- Body of a 100 mm servo motor: carries stator, bearings and connectors. Depths run rearward from the flange face.
- Machine: 100 mm square flange, 95 j6 pilot 3.5 high, four 9 mm holes on 115 for M8 bolts with 16 mm washers.
- Front: disc 46.8 x 1 at 3; floating bearing 47 x 14 at 6, preloaded with 125 N.
- Steel stator 90.1 x 42 at 37, inserted from the rear, with a 3.1 mm slot underneath. Live wires at radius 43.5, depth 90 to 93, need 3 mm of air.
- Bearing shield: 90.47 spigot, seat at 110, M3 at ±23.5/±42.2.
- Cover at 155: M4 at ±43.5/±27.5, O-ring.
- On top, ±16 sideways at 133: two connectors, 25.6 square, M2.5 on 20 square. Earth screw M4.
- 10.8 Nm, also at 120 °C; 600 N on the shaft 20 mm ahead of the flange; 50 W of heat; splashes.
- 20,000 a year.

Flange and barrel are one piece, so pilot, flange face and bearing pocket can be turned in one chucking. A356, gravity die-cast and heat-treated to T6, carries the heat to the flange and suits 20,000 a year.

The stator is shrunk into a 90 mm bore, 0.1 mm tight. Near 120 °C that grip is gone, so a hole underneath takes a 3 mm pin that runs in the stator's slot and carries 245 N.

The front wall is 4.5 mm thick, and eight ribs tie the bearing's hub to it. A lip ahead of the pocket stops the disc. A groove inside the pocket takes an O-ring that keeps the floating ring from creeping.

A 93 mm groove gives the live wires their 3 mm of air. The corners are hollowed to a 10 mm radius, which clears the M8 washers. The flat top seats the connectors. Their screw holes break through the wall, and so does the stator pin's hole underneath, so all of them need sealant.

The part in CadQuery (millimetres):

```python
"""Housing."""

import cadquery as cq
from math import asin, atan2, cos, degrees, hypot, radians, sin, sqrt, tan

FLANGE, FLANGE_T, FLANGE_R = 100, 10, 8
BOLT_CIRCLE, BOLT_HOLE = 115, 9
PILOT_D, PILOT_H = 95, 3.5
RECESS_D, RECESS_Z = 87, 3
BOSS_D, BOSS_Z, BOSS_BORE = 50.5, 1.5, 40
TOP = FLANGE / 2
LENGTH, CROWN, NOTCH, NOTCH_R, EDGE_R = 155, 2.3, 32, 10, 2
PAD_W, PAD_L, PAD_H, PAD_Z, EARTH_Z = 14, 29, 0.4, 16.5, 8.5
PORT_X, PORT_Z = 16, 133
PORT_D = 16  # wire ports under the connectors
FLOOR_Z, HUB_Z, FRONT_HUB_D = 7.5, 21.5, 55  # front wall and bearing hub
LEDGE_Z = 110
SPIGOT_D = 90.5
ROOM_D = 91
EAR_X = 23.5
EAR_Y = 42.2
EAR_SEAT = 7
COVER_X, COVER_Y = 43.5, 27.5  # screws of the rear cover
TAP_DEPTH, DRILL_DEPTH = {3: 8, 4: 10, 6: 16}, {3: 10, 4: 13, 6: 21}  # of blind holes, by their thread
CORE_DRILL = {2.5: 2.05, 3: 2.5, 4: 3.3, 6: 5}
STOCK, HOUSING_STOCK, BREAK = 0.5, 1, 0.5  # machining stock on castings; broken edges
DEBURR = 0.3  # chamfers round the flange and its holes
DRAFT = 0.8  # of the flange's sides and back
FRONT_OD = 47
FRONT_W = 14
FRONT_Z = 6
SEAT_PLAY = 0.02
GROOVE_W = 2
GROOVE_DEPTH = 1.2
CREEP_Z = FRONT_Z + FRONT_W / 2  # an O-ring keeps the floating ring from creeping round
DISC_Z = 3
STATOR_D = 90
STACK_Z = 37
STACK = 42
DOWEL_D, DOWEL_L, DOWEL_Z = 3, 6, STACK_Z + STACK - 3  # a pin guides the stator in, and holds it when heat eases the fit
BOARD_LIFT = 15
BOARD_Z = STACK_Z + STACK + BOARD_LIFT
BOARD_ROOM, BOARD_ROOM_W, BOARD_ROOM_Z = 93, 11, BOARD_Z - 6.5  # a groove keeps the housing 3 from live terminals
BASE_HOLES = 20


def polar(radius, angle, aside=0):
    """The point at a radius along an angle, and a distance to the left of that line."""
    c, s = cos(radians(angle)), sin(radians(angle))
    return (radius * c - aside * s, radius * s + aside * c)


def corners(x, y):
    return [(x, y), (-x, y), (-x, -y), (x, -y)]


def slope(height, angle=DRAFT):
    return height * tan(radians(angle))


BOLTS = [polar(BOLT_CIRCLE / 2, 45 + 90 * k) for k in range(4)]
EARS, COVER_SCREWS = corners(EAR_X, EAR_Y), corners(COVER_X, COVER_Y)
BASE_SCREWS = corners(BASE_HOLES / 2, BASE_HOLES / 2)


def turned(*profile):
    """A solid of revolution about Z from (diameter, z) points, closed along the axis."""
    points = [(d / 2, z) for d, z in profile]
    return (
        cq.Workplane("XZ")
        .polyline([(0, points[0][1]), *points, (0, points[-1][1])])
        .close()
        .revolve(360, (0, 0, 0), (0, 1, 0))
    )


def tapped(d):
    """A blind tapped hole from z = 0 downward."""
    core, thread, drilled = CORE_DRILL[d], TAP_DEPTH[d], DRILL_DEPTH[d]
    return turned((0.1, -drilled - 0.3 * core), (core, -drilled), (core, -thread), (d, -thread), (d, 0))


def body(z, height):
    """Flat top and bottom, crowned sides, and corners hollowed for the mounting bolts."""
    side, ridge = TOP - CROWN, NOTCH - slope(TOP - NOTCH, 1.2)
    return (
        cq.Workplane(origin=(0, 0, z))
        .moveTo(side, -NOTCH)
        .threePointArc((TOP, 0), (side, NOTCH))
        .lineTo(NOTCH, NOTCH)
        .lineTo(ridge, TOP)
        .lineTo(-ridge, TOP)
        .lineTo(-NOTCH, NOTCH)
        .lineTo(-side, NOTCH)
        .threePointArc((-TOP, 0), (-side, -NOTCH))
        .lineTo(-NOTCH, -NOTCH)
        .lineTo(-ridge, -TOP)
        .lineTo(ridge, -TOP)
        .lineTo(NOTCH, -NOTCH)
        .close()
        .extrude(height)
        .edges("|Z")
        .filter(lambda e: hypot(e.Center().x, e.Center().y) < TOP)
        .fillet(NOTCH_R)
        .edges("|Z")
        .filter(lambda e: hypot(e.Center().x, e.Center().y) > TOP + 5)
        .fillet(EDGE_R)
    )


def eared(disc, ear, blend, z):
    """A disc with an ear for each screw of the rear shield."""
    reach, lean = hypot(EAR_X, EAR_Y), degrees(atan2(EAR_Y, EAR_X))
    centre, aside = disc / 2 + blend, ear / 2 + blend  # of the blends
    root, spread = sqrt(centre**2 - aside**2), degrees(asin(aside / centre))
    last = -lean
    outline = cq.Workplane(origin=(0, 0, z)).moveTo(*polar(disc / 2, last + spread))
    for angle in (lean, 180 - lean, 180 + lean, 360 - lean):
        outline = (
            outline.threePointArc(polar(disc / 2, (last + angle) / 2), polar(disc / 2, angle - spread))
            .tangentArcPoint(polar(root, angle, -ear / 2), relative=False)
            .lineTo(*polar(reach, angle, -ear / 2))
            .threePointArc(polar(reach + ear / 2, angle), polar(reach, angle, ear / 2))
            .lineTo(*polar(root, angle, ear / 2))
            .tangentArcPoint(polar(disc / 2, angle + spread), relative=False)
        )
        last = angle
    return outline.close().val()


def housing_core():
    """The cast room inside the housing, with the front bearing's hub and its ribs."""
    seat, pocket = STATOR_D - 2 * HOUSING_STOCK, FRONT_OD - 2 * HOUSING_STOCK
    depth = LENGTH + HOUSING_STOCK - LEDGE_Z + STOCK
    core = (
        turned((seat - 2 * slope(LEDGE_Z - FLOOR_Z), FLOOR_Z), (seat, LEDGE_Z))
        .cut(turned((FRONT_HUB_D + 1.4, FLOOR_Z), (FRONT_HUB_D, HUB_Z)))
        .faces("<Z")
        .edges()
        .fillet(1.5)
    )
    ribs = (
        cq.Workplane(origin=(0, 0, FLOOR_Z))
        .polarArray(35, 0, 360, 8)
        .rect(24, 3.5)
        .extrude(9, taper=3)
    )
    # boss round the earthing hole
    boss = cq.Workplane(origin=(0, TOP - 10, FLOOR_Z)).rect(8, 13).extrude(EARTH_Z + 4 - FLOOR_Z, taper=3)
    mouth = cq.Solid.makeLoft(
        [
            eared(seat + 0.2, EAR_SEAT - 0.3, 2 + slope(depth), LEDGE_Z - STOCK),
            eared(seat + 0.2 + 2 * slope(depth), EAR_SEAT - 0.3 + 2 * slope(depth), 2, LENGTH + HOUSING_STOCK),
        ],
        True,
    )
    seats = (
        cq.Workplane(origin=(0, 0, LEDGE_Z))
        .pushPoints(EARS)
        .circle((EAR_SEAT - 0.1) / 2)
        .extrude(HOUSING_STOCK, both=True)
    )
    return (
        core.cut(ribs)
        .cut(boss)
        .union(turned((pocket - 1.3, DISC_Z + HOUSING_STOCK), (pocket, HUB_Z)))
        .union(cq.Workplane(obj=mouth))
        .cut(seats)
    )


def housing_casting():
    face, rim, pilot = -HOUSING_STOCK, -PILOT_H, PILOT_D + 2 * HOUSING_STOCK
    narrow = TOP - slope(TOP)
    flange = (
        cq.Workplane(origin=(0, 0, face))
        .polyline([(TOP, 0), (narrow, TOP), (-narrow, TOP), (-TOP, 0), (-narrow, -TOP), (narrow, -TOP)])
        .close()
        .extrude(2 * FLANGE_T)
        .edges("|Z")
        .edges("<Y or >Y")
        .fillet(FLANGE_R)
    )
    drafted = (
        cq.Workplane("YZ")
        .polyline([(-TOP, face), (TOP, face), (TOP, FLANGE_T), (0, FLANGE_T + slope(TOP)), (-TOP, FLANGE_T)])
        .close()
        .extrude(FLANGE, both=True)
    )
    # earthing pad
    pad = (
        cq.Workplane("ZX", origin=(0, TOP, PAD_Z))
        .rect(PAD_L, PAD_W)
        .extrude(PAD_H)
        .edges("|Y")
        .fillet(4.5)
    )
    return (
        flange.intersect(drafted)
        .union(body(FLANGE_T, LENGTH + HOUSING_STOCK - FLANGE_T))
        .union(pad)
        .union(turned((pilot, rim), (pilot + 0.3, face)))
        .cut(turned((RECESS_D, rim), (RECESS_D - 2, RECESS_Z)))
        .union(turned((BOSS_D - 1.4, BOSS_Z), (BOSS_D, BOSS_Z + 0.7), (BOSS_D + 0.4, RECESS_Z)))
        .edges("%CIRCLE")
        .filter(lambda e: abs(e.Center().z - RECESS_Z) < 0.1)
        .fillet(0.8)
        .cut(turned((BOSS_BORE + 0.6, BOSS_Z), (BOSS_BORE, DISC_Z + HOUSING_STOCK)))
        .cut(housing_core())
    )


STATOR_SEAT = [(ROOM_D + 0.6, LENGTH), (ROOM_D, LENGTH - 0.3), (ROOM_D, LEDGE_Z), (SPIGOT_D, LEDGE_Z - 1.5),
               (SPIGOT_D, STACK_Z + STACK + 2), (STATOR_D, STACK_Z + STACK + 1), (STATOR_D, STACK_Z),
               (STATOR_D - 2, STACK_Z), (STATOR_D - 2, HUB_Z)]
FRONT_POCKET = [(FRONT_OD + SEAT_PLAY, DISC_Z), (FRONT_OD + SEAT_PLAY, HUB_Z - 1), (FRONT_OD + 1, HUB_Z)]
CREEP_GROOVE = [(FRONT_OD + 2 * GROOVE_DEPTH, CREEP_Z + side * GROOVE_W / 2) for side in (-1, 1)]
PILOT = [(PILOT_D - 2 * BREAK, -PILOT_H), (PILOT_D, BREAK - PILOT_H), (PILOT_D, 0)]
BOLT_SEAT = FLANGE_T + slope(TOP - BOLTS[0][1])

housing = housing_casting().intersect(turned(*PILOT, (2 * FLANGE, 0), (2 * FLANGE, LENGTH)))
face = housing.faces("|Z").filter(lambda f: abs(f.Center().z) < 0.1).val()
housing = housing.newObject(face.outerWire().Edges()).chamfer(DEBURR)
for seat in (STATOR_SEAT, FRONT_POCKET, CREEP_GROOVE):
    housing = housing.cut(turned(*seat))
housing = housing.cut(turned((BOARD_ROOM, BOARD_ROOM_Z), (BOARD_ROOM, BOARD_ROOM_Z + BOARD_ROOM_W)))
housing = (
    housing.copyWorkplane(cq.Workplane(origin=(0, 0, LENGTH)))
    .pushPoints(EARS)
    .hole(EAR_SEAT, LENGTH - LEDGE_Z)
)
bolt_hole = turned((BOLT_HOLE + 2 * DEBURR, 0), (BOLT_HOLE, DEBURR), (BOLT_HOLE, BOLT_SEAT - DEBURR),
                   (BOLT_HOLE + 3 * DEBURR, BOLT_SEAT + DEBURR / 2))
for x, y in BOLTS:
    housing = housing.cut(bolt_hole.translate((x, y, 0)))
for x, y in EARS:
    housing = housing.cut(tapped(3).translate((x, y, LEDGE_Z)))
for x, y in COVER_SCREWS:
    housing = housing.cut(tapped(4).translate((x, y, LENGTH)))
housing = housing.cut(tapped(4).rotate((0, 0, 0), (1, 0, 0), -90).translate((0, TOP + PAD_H, EARTH_Z)))
housing = housing.copyWorkplane(cq.Workplane("XZ", origin=(0, -TOP, DOWEL_Z))).hole(DOWEL_D, DOWEL_L)
for x in (PORT_X, -PORT_X):
    port = cq.Workplane("ZX", origin=(x, TOP, PORT_Z))
    housing = housing.copyWorkplane(port).hole(PORT_D, 14)
    housing = housing.copyWorkplane(port).pushPoints(BASE_SCREWS).hole(2.5, 7)

result = housing
```
